- Job: close the front of a robot's hull against rain and mud, and lie clamped between the arm's base above and its support below.
- Datum: the arm's turning axis; x to the right, y ahead, in mm.
- Space: between side plates at x = ±197, from the next deck panel's edge at y = -161.3 to the nose at y = 255. The top lies flush with the side plates, 4 mm above the seal.
- M5 threads in the frame below: (±186, -151), (±87, -151), (±186, -97), (±186, 71), (±186, 239) and (0, 239). Each has a hard spacer in the seal.
- The arm's base covers x = ±178, y = ±150. Its M6 bolts pass at x = ±167, y = 0, ±62 and ±124; its M8 bolts at (±56, 56), (-56, -56) and (62, -56).
- Load: the arm's tipping moment, about 380 N m, passes through as clamping pressure.
- Need: 30 a year.

The arm's moment only squeezes this panel, so a flat sheet does. I take 4 mm 5052, which fills the height up to the side plates. It is laser-cut and powder-coated, with no folds.

The panel is 393 mm wide, which leaves 0.5 mm at each side plate. Its rear edge stands at y = -160.7, so 0.6 mm stays open to the next panel.

The eleven M5 screws are countersunk. At x = ±87 this is necessary: an 11.2 mm head centred on y = -151 reaches under the arm's base, whose edge is at -150. The countersink is 2.85 mm deep and leaves 1.15 mm of straight hole.

The fourteen bolts of the arm pass through clearance holes, 6.6 mm for M6 and 9 mm for M8. They thread into the support below, so the sheet needs no threads. There is no cable opening here, which leaves only the edge and the screw holes to seal.

The part in build123d (millimetres):

```python
"""Fore deck. The arm's turning axis stands at x = 0, y = 245 here, and z = 0 is the underside."""

from build123d import *

CLEAR = {3: 3.4, 4: 4.5, 5: 5.5, 6: 6.6, 8: 9, 10: 11, 12: 12.5}  # ISO 273 clearance holes, but a closer one for M12
HULL_X = 205
SIDE_T = 8
INSIDE_X = HULL_X - SIDE_T
TAIL_Y = -540
NOSE_Y = 500
DECK_T = 4
HULL_MID = (NOSE_Y + TAIL_Y) / 2
SEAM_Y, SEAM_BAR = 84, 40  # the deck cover comes off behind the arm's base
DECK_SCREWS = ([(s * 186, HULL_MID + 168 * k) for s in (-1, 1) for k in range(-3, 4)] + [(0, HULL_MID + s * 504) for s in (-1, 1)]
               + [(x, SEAM_Y + s * SEAM_BAR / 4) for x in (-186, -87, 87, 186) for s in (-1, 1)])
TURRET_Y = 245
BASE_SCREWS = [(s * 167, 62 * k) for s in (-1, 1) for k in range(-2, 3)]
CASE_BOLTS = [(-56, -56), (-56, 56), (56, -56), (56, 62)]
DOWN = (Align.CENTER, Align.CENTER, Align.MAX)


def on(face, points):
    """Places on a face, whose z points out of the metal."""
    return [face * Pos(*p) for p in points]


def above(z, points=((0, 0),)):
    return on(Pos(0, 0, z), points)


def slab(size, z0, z1, r=0.0, at=(0, 0), mode=Mode.ADD):
    with BuildSketch(Plane.XY.offset(z0)) as outline:
        with Locations(at):
            RectangleRounded(*size[:2], r) if r else Rectangle(*size[:2])
    extrude(outline.sketch, z1 - z0, mode=mode)


def drilled(places, d, depth):
    with Locations(*places):
        Cylinder(d / 2, depth, align=DOWN, mode=Mode.SUBTRACT)


def countersunk(places, d, mouth):
    with Locations(*places):
        Cone(d / 2, mouth / 2, (mouth - d) / 2, align=DOWN, mode=Mode.SUBTRACT)


def turret_bolts():
    """Where the arm's base and its gear case are bolted down, from the turret's axis."""
    return (BASE_SCREWS, 6), ([(v, -u) for u, v in CASE_BOLTS], 8)


def deck_screws(y0, y1):
    return [(x, y) for x, y in DECK_SCREWS if y0 < y < y1]


def deck_plate(y0, y1):
    slab((2 * INSIDE_X - 1, y1 - y0), 0, DECK_T, 2, (0, (y0 + y1) / 2))
    drilled(above(DECK_T, deck_screws(y0, y1)), CLEAR[5], DECK_T)
    countersunk(above(DECK_T, deck_screws(y0, y1)), CLEAR[5], 11.2)


with BuildPart() as deck:
    deck_plate(SEAM_Y + 0.3, NOSE_Y)
    for points, m in turret_bolts():
        drilled(on(Pos(0, TURRET_Y, DECK_T), points), CLEAR[m], DECK_T)

result = deck.part
```
